- Drives a camera head's large gear from a 20 rpm gearmotor at 5:1. The drive is open and runs dry.
- Positions are from the tip of the motor shaft, positive toward the motor.
- Shaft: 6 mm, with a flat that leaves 5.5 mm, from 0 to 12. The gearbox boss begins at 15.
- Gear: aluminium, 100 teeth, module 0.8, 20 degree pressure angle, face from −1 to 5.35, centre 48 mm away.
- Torque: 0.44 N m rated, 1.3 N m stalled, in both directions.
- It must come off the shaft with a hex key when a motor is changed.
- Quantity: 600 a year, two in each head.

A 5:1 ratio to 100 teeth gives 20 teeth, 17.6 mm over the tips, which a 20 degree hob cuts without undercut. Brass C360 machines cleanly and runs well dry against aluminium.

At stall the tooth force is 1.3 / 0.008 = 162 N. Over 5.85 mm of shared face that is 108 MPa at the root.

I hob the teeth over the whole 13.5 mm, so there is no separate collar to turn. The end beyond the gear serves as the hub. An M4 set screw passes through the teeth there, 9 mm from the shaft's tip, and presses on the flat. Its hole starts 1.65 mm past the gear's face, so the cut teeth never mesh. From root to bore there is 4 mm of metal for the thread, and a 5 mm screw stays below the tooth tips.

The pinion ends 2 mm before the gearbox boss. A small chamfer at that end of the bore guides it on to the shaft.

The part in CadQuery (millimetres):

```python
"""Pinion. z = 0 is its outer end, 0.5 mm beyond the tip of the motor shaft; z runs toward the motor."""

from math import acos, cos, degrees, pi, radians, sin, tan
import cadquery as cq

LEAD_IN = 0.3
MODULE = 0.8
PRESSURE_ANGLE, BACKLASH = 20, 0.06
PINION_TEETH = 20
PINION_T = 13.5
PINION_D = MODULE * (PINION_TEETH + 2)
SET_SCREW_D = 4
SET_SCREW_AT = 9.5
SHAFT_D = 6


def polar(radius, angle):
    return radius * cos(radians(angle)), radius * sin(radians(angle))


def gear_outline(teeth):
    """Involute teeth, 2.25 modules deep, with a tooth on +x."""
    pitch = MODULE * teeth / 2
    base, tip, root = pitch * cos(radians(PRESSURE_ANGLE)), pitch + MODULE, pitch - 1.25 * MODULE
    foot = max(base, root)
    middle = (foot + tip) / 2

    def involute(radius):
        return tan(acos(base / radius)) - acos(base / radius)

    def half(radius):
        return degrees((pi * MODULE / 2 - BACKLASH) / (2 * pitch) + involute(pitch) - involute(max(radius, base)))

    outline = cq.Workplane("XY").moveTo(*polar(root, -half(root)))
    for k in range(teeth):
        at = 360 * k / teeth
        if root < base:
            outline = outline.lineTo(*polar(base, at - half(base)))
        outline = (
            outline
            .threePointArc(polar(middle, at - half(middle)), polar(tip, at - half(tip)))
            .threePointArc(polar(tip, at), polar(tip, at + half(tip)))
            .threePointArc(polar(middle, at + half(middle)), polar(foot, at + half(foot)))
        )
        if root < base:
            outline = outline.lineTo(*polar(root, at + half(root)))
        outline = outline.threePointArc(
            polar(root, at + 180 / teeth), polar(root, at + 360 / teeth - half(root))
        )
    return outline.close()


pinion = (
    gear_outline(PINION_TEETH)
    .extrude(PINION_T)
    .faces(">Z").workplane(origin=(0, 0, 0))
    .hole(SHAFT_D)
    .faces(">Z").edges(cq.selectors.NearestToPointSelector((0, 0, PINION_T)))
    .chamfer(LEAD_IN)
)
set_screw = (
    cq.Workplane("YZ", origin=(0, 0, SET_SCREW_AT))
    .circle(SET_SCREW_D / 2)
    .extrude(PINION_D)
)

result = pinion.cut(set_screw)
```
